- Holds the upper chain sprocket of a lift inside a sheet-steel mast, and lets the chain be tensioned.
- Datum: the sprocket's axis at the mast's middle plane.
- Mast walls: inner faces 127.5 mm to each side. Each has two 9 mm holes, 2 mm behind the datum, 84.5 mm below and 19.5 mm above it.
- The sprocket sits on a steel block, 25 mm wide, 25 mm left of the middle. The block's flat front lies 50 mm ahead of the datum. Two M8 screws through it, 18 and 38 mm below the datum, clamp it to the bridge after 8 mm of adjustment either way.
- An upright M10 screw, 25 mm ahead of the datum, draws the block up.
- Load: 1.7 kN down in use, 7 kN if the lift stalls.
- Room: cables 65 mm ahead, rails 53 mm behind.
- 300 a year.

The bridge must span the mast, back the block and hang the tension screw. One laser-cut blank of 5 mm S235 does all three once it is bent. The web is 185 mm high and lies against the block's front. Side flanges, 75 mm deep, carry tapped M8 holes for screws from outside. The width is 254.2 mm, so it slips into the mast with 0.4 mm a side.

A vertical slot, 9 mm wide, lets the block move. The top flange takes the tension screw and is cut down to 100 mm width. It bends most where it runs into the web, 27.5 mm from the screw: in use with 1,700 x 27.5 / 417 = 112 MPa. In a stall the two clamped M8 screws hold about 4.5 kN by friction (15 kN each, at 0.15), and the flange carries the other 2.5 kN at 165 MPa, under the steel's yield of 235. So those screws must be tight before the lift runs. Zinc plating protects it inside the mast.

CAD program (OpenSCAD, mm):

```openscad
/* Idler bridge. Drawn as seen from the rear: z runs back from the web's front face.

x runs right from the mast's middle and y up from the floor; the sprocket's axis lies at y = IDLER_Z = 2426.45, z = 55.
*/

$fn = 96;

MAST_W = 260;
MAST_T = 2.5;
MAST_Y = MAST_W / 2;
MAST_IN = MAST_Y - MAST_T;
MAST_SLIP = MAST_IN - 0.4;  // half the width of what slides into the welded and coated mast
BRIDGE_SCREWS = [[18, 2342], [18, 2446]];
DRIVE_Z = 350;
LIFT_PITCH = 12.7;
LIFT_TEETH = 17;
LIFT_LINKS = 344;
IDLER_Z = DRIVE_Z + (LIFT_LINKS - LIFT_TEETH) * LIFT_PITCH / 2;
BRIDGE_X = 70;
BRIDGE_Z = [2315, 2500];
BRIDGE_T = 5;
BLOCK_Y = 25;
TENSION_X = 45;
BLOCK_SCREWS = [-38, -18];
TAKE_UP = 8;
CLEAR_8 = 9;
CLEAR_10 = 11;

depth = BRIDGE_X + BRIDGE_T;
lip = 44;
bend = 2 * BRIDGE_T;  // a bend's outer radius
top_flange = [-70, 30];
eps = 0.01;

// A flange bent up towards +x, running from y = 0 to -length; its bend starts at x = 0.
module flange(length, height) {
    inner = bend - BRIDGE_T;
    rotate([90, 0, 0])
        linear_extrude(length)
            polygon(concat(
                [[-eps, 0]],
                [for (a = [-90:3.75:0]) [bend * cos(a), bend + bend * sin(a)]],
                [[bend, height], [inner, height]],
                [for (a = [0:-3.75:-90]) [inner * cos(a), bend + inner * sin(a)]],
                [[-eps, BRIDGE_T]]
            ));
}

module tray() {
    floor_x = MAST_SLIP - bend;
    floor_top = BRIDGE_Z[1] - bend;
    floor_length = floor_top - BRIDGE_Z[0];

    translate([-floor_x, BRIDGE_Z[0], 0])
        cube([2 * floor_x, floor_length, BRIDGE_T]);

    for (side = [0, 1])
        mirror([side, 0, 0])
            translate([floor_x, floor_top, 0])
                flange(floor_length, depth);

    // the top flange is only as wide as the tension screw needs
    translate([top_flange[0], floor_top, 0])
        rotate([0, 0, 90])
            flange(top_flange[1] - top_flange[0], lip);
}

difference() {
    tray();

    // screws into the mast's sides
    for (p = BRIDGE_SCREWS)
        translate([-MAST_Y, p[1], depth - p[0]])
            rotate([0, 90, 0])
                cylinder(d = 8, h = MAST_W);

    // slot for the block's screws, with the take-up
    hull()
        for (y = [IDLER_Z + BLOCK_SCREWS[0] - TAKE_UP, IDLER_Z + BLOCK_SCREWS[1] + TAKE_UP])
            translate([-BLOCK_Y, y, -eps])
                cylinder(d = CLEAR_8, h = BRIDGE_T + 2 * eps);

    // tension screw
    translate([-BLOCK_Y, BRIDGE_Z[1] + eps, depth - TENSION_X])
        rotate([90, 0, 0])
            cylinder(d = CLEAR_10, h = BRIDGE_T + 1 + eps);
}
```
